Between a fixed pin and the bearing of an intermediate gear, this part lets a fitter shift the gear's axis by 0.5 mm either way, to set the play in its teeth, before everything is clamped. The pin is 34.96 mm across with a 44 mm head; the bearing is 45 × 85 × 23 mm, and a spacer presses on the rear of its inner ring; in front, a shoulder up to 63 mm across touches only that ring. The pin's head clamps 5.5 mm in front of the bearing, and the bearing passes on 25 kN steadily and 63 kN at peaks, in gear oil; 400 a year.

The sleeve works as an eccentric: its 35 mm bore lies 1.5 mm off the centre of its 45 mm journal. A turn of 20° shifts the gear by 1.5 × sin 20° = 0.51 mm, which is fine enough to set by hand.

The walls are thin, 3.5 mm on one side and 6.5 mm on the other, so I use 42CrMo4. At the peak the pin presses on the bore under the bearing with 63,000 / (35 × 22.5) = 80 MPa. The sleeve is turned, bored off centre, and ground where the bearing sits.

A 60 mm flange, 5.5 mm thick, passes the clamping force from the pin's head to the inner ring and touches nothing else. The journal ends 0.5 mm short of the bearing's rear face, so the spacer clamps the ring and not the sleeve. Two 4 mm holes on a 52 mm circle stay clear of the pin's head and take a pin spanner.

The model, in FreeCAD:

```python
"""Idler sleeve, drawn about the gear's axis with its flange toward +Z. The bearing's rear face lies at Z = 151.5."""

import FreeCAD as App
import Part
from FreeCAD import Vector


def turned(profile, at=(0, 0)):
    """Revolves corners (radius, level) about an axis through at."""
    points = [Vector(at[0] + radius, at[1], level) for radius, level in profile]
    face = Part.Face(Part.makePolygon(points + points[:1]))
    return face.revolve(Vector(*at, 0), Vector(0, 0, 1), 360)


DRILL_POINT = 0.3  # height of a 118 degree point, in diameters

LEAD = 0.8            # chamfer at the mouth of a fit
SNUG = 0.03           # a bearing's ring sits this tight (ISO 286 m6 or n6 on shafts, P7 in housings)
IDLER_5 = (146, 180)
SLEEVE_THROW = (-1.5, 0)
IDLER_BEARING = (45, 85, 23)
IDLER_SEAT, IDLER_FRONT = ((sum(IDLER_5) + side * IDLER_BEARING[2]) / 2 for side in (-1, 1))  # the bearing's faces
SLEEVE_JOURNAL = (IDLER_BEARING[0] + SNUG) / 2
IDLER_JOURNAL = 35

rear, top = IDLER_SEAT + 0.5, IDLER_5[1]
sleeve = turned([
    (0, rear),
    (SLEEVE_JOURNAL - LEAD, rear),
    (SLEEVE_JOURNAL, rear + LEAD),
    (SLEEVE_JOURNAL, IDLER_FRONT),
    (30, IDLER_FRONT),
    (30, top - 0.5),
    (30 - 0.5, top),
    (0, top),
])

r = IDLER_JOURNAL / 2
bore = turned([(0, IDLER_SEAT), (r, IDLER_SEAT), (r, top - LEAD), (r + LEAD, top), (0, top)], SLEEVE_THROW)
sleeve = sleeve.cut(bore)

# for a pin spanner
d, deep, above = 4, 3.5, 2
for point in [(0, -26), (0, 26)]:
    drill = turned([
        (0, top - deep - DRILL_POINT * d),
        (d / 2, top - deep),
        (d / 2, top + above),
        (0, top + above),
    ], point)
    sleeve = sleeve.cut(drill)

result = sleeve
Part.show(result)
```
